When a robot vacuum's bin is carried to the waste, dust must not fall back out of its air inlet. A valve on the inside has to prevent that and open by itself in the air stream.

- The inlet pierces a plastic wall that slopes at 45°; the valve sits on its upper side.
- Datum: a point on that face, midway across. The opening is 112 mm wide, from 9 mm up the slope to 7 mm down it.
- The face is flat for 17 mm up, 20 mm down and 87 mm to each side.
- Inside, 20 mm is free for it to lift.
- It must open at well under 100 Pa; the fan gives up to 2,700 Pa.
- Hair, grit and occasional rinsing.
- 100,000 a year.

Because the wall slopes, gravity can close the valve: a thin sheet simply lies on the opening. It is natural rubber, 0.5 mm thick, and bends along its glued upper edge, so there is no hinge to catch hair.

The sheet is 118 x 24 mm. Above the opening it has 4.5 mm for the glue. It laps the wall by 3 mm at the sides and 3.5 mm below, which keeps dust in.

It weighs about 1.5 g. Over an opening of 112 x 16 mm, lifting that weight takes 0.015 N / 0.00179 m² = 8 Pa; bending the rubber adds some, to be tested.

A flat outline with 2 mm corners is cut from sheet on a steel-rule die.

The model, in OpenSCAD:

```openscad
// Inlet flap. Glued along its upper edge: it lifts in the air stream, and keeps the dust in when the bin is out.
//
// The origin is the datum on the wall's face; y points down the slope, so the glued edge is at -y, and z points into the bin.

$fn = 96;

MOUTH_W = 114;

module rect(x0, x1, y0, y1, radius) {
    translate([x0 + radius, y0 + radius])
        offset(r = radius)
            square([x1 - x0 - 2 * radius, y1 - y0 - 2 * radius]);
}

linear_extrude(height = 0.5)
    rect(-MOUTH_W / 2 - 2, MOUTH_W / 2 + 2, -13.5, 10.5, 2);
```
